A camera boat of 10 kg stands on two tubular skids, and this part joins a skid to the frame above it. From the M3 thread in the frame's lug, at the lug's upper face, an upright's face is 4.5 mm inboard, the lug (3 mm thick, 13 mm wide) ends 3.5 mm outboard, and the skid, a 12 mm aluminium tube that runs fore and aft, has its axis 12.5 mm outboard and 42 mm down. Eight are needed a year, for fresh and salt water, and a hard landing on one skid can put 50 N upward on one of them.

The path is flat on the lug, then straight down onto the tube, so one bend in a flat bar does it. The skid is aluminium, and 5052-H32 both bends well and welds to it.

The bar is 15 × 2 mm. Its flat end stops 0.2 mm short of the upright. The bend, 8 mm inside radius, starts right at the lug's edge: it clears the lug, and leaves flat metal under the screw's head. The lower end stands square on the crest of the tube, so a landing pushes straight through the weld.

The worst section is at the 3.4 mm screw hole: 50 × 12.5 = 625 N mm on (15 − 3.4) × 2² / 6 = 7.7 mm³ gives 81 MPa, about half of yield. A bar of 1.5 mm would see 144 MPa there, too near the limit.

CAD program (build123d, mm):

```python
"""Leg."""

from collections import namedtuple
from build123d import *

X, Y, Z = Vector(1, 0, 0), Vector(0, 1, 0), Vector(0, 0, 1)
SIDES = (1, -1)  # the strip's two faces, either side of its middle line
UP = (Align.CENTER, Align.CENTER, Align.MIN)
CLEAR = {2: 2.4, 2.5: 2.8, 3: 3.4, 4: 4.5}  # clearance holes; that for M3 is ISO 273 medium
PITCH = {2: 0.4, 2.5: 0.45, 3: 0.5, 4: 0.7, 6: 0.75, 8: 1, 10: 0.75, 12: 1.5}  # thread pitches; from M6 on, fine ones
PLATE = 2
BAR = 8
POST_X = 70
POST_Z = 48
LEG_W = 15
LEG_R = 9
LEG_SCREW_X = 78.5
SKID_D = 12
SKID_X = 91
Drilled = namedtuple("Drilled", "at along d depth tap sink", defaults=(0, 0))


def aim(at, way, across=None):
    """A place whose z points that way."""
    return Location(Plane(origin=at, z_dir=way, x_dir=across))


def drill(holes):
    """Cuts holes in the piece in hand: plain, tapped (the core runs on under the thread), or with a 90 degree countersink."""
    for hole in holes:
        with Locations(aim(hole.at, hole.along)):
            Cylinder(hole.d / 2, hole.tap or hole.depth, align=UP, mode=Mode.SUBTRACT)
            if 0 < hole.tap < hole.depth:
                Cylinder((hole.d - PITCH[hole.d]) / 2, hole.depth, align=UP, mode=Mode.SUBTRACT)
            if hole.sink:
                Cone(hole.sink / 2, 0, hole.sink / 2, align=UP, mode=Mode.SUBTRACT)


def walk(start, heading, steps):
    """Place and heading at each joint of a bent strip's middle line. A step is a straight length, or (angle to the left, radius)."""
    marks = [(Vector(start), heading)]
    for step in steps:
        at, way = marks[-1]
        ahead = X.rotate(Axis.Z, way)
        if isinstance(step, tuple):
            arm = ahead.rotate(Axis.Z, -90 if step[0] > 0 else 90) * step[1]
            marks.append((at - arm + arm.rotate(Axis.Z, step[0]), way + step[0]))
        else:
            marks.append((at + ahead * step, way))
    return marks


def bent(path, thick):
    """The section of a strip that is bent along path = (start, heading, steps)."""
    marks = walk(*path)
    with BuildSketch() as section:
        with BuildLine():
            edges = [[at + Y.rotate(Axis.Z, way) * side * thick / 2 for at, way in marks] for side in SIDES]
            for edge in edges:
                for a, b, (_, way), step in zip(edge, edge[1:], marks, path[2]):
                    if isinstance(step, tuple):
                        TangentArc(a, b, tangent=X.rotate(Axis.Z, way))
                    else:
                        Line(a, b)
            Line(edges[0][0], edges[1][0])
            Line(edges[0][-1], edges[1][-1])
        make_face()
    return section.sketch


LEG_START = POST_X + BAR / 2 + 0.2 - LEG_SCREW_X
LEG_PATH = ((LEG_START, PLATE / 2), 0, [SKID_X - LEG_R - LEG_SCREW_X - LEG_START, (-90, LEG_R), POST_Z + PLATE / 2 - LEG_R - SKID_D])
LEG_HOLES = [Drilled((0, 0, PLATE), -Z, CLEAR[3], PLATE)]

with BuildPart() as leg:
    extrude(Plane.XZ * bent(LEG_PATH, PLATE), LEG_W / 2, both=True)
    drill(LEG_HOLES)

result = leg.part
```
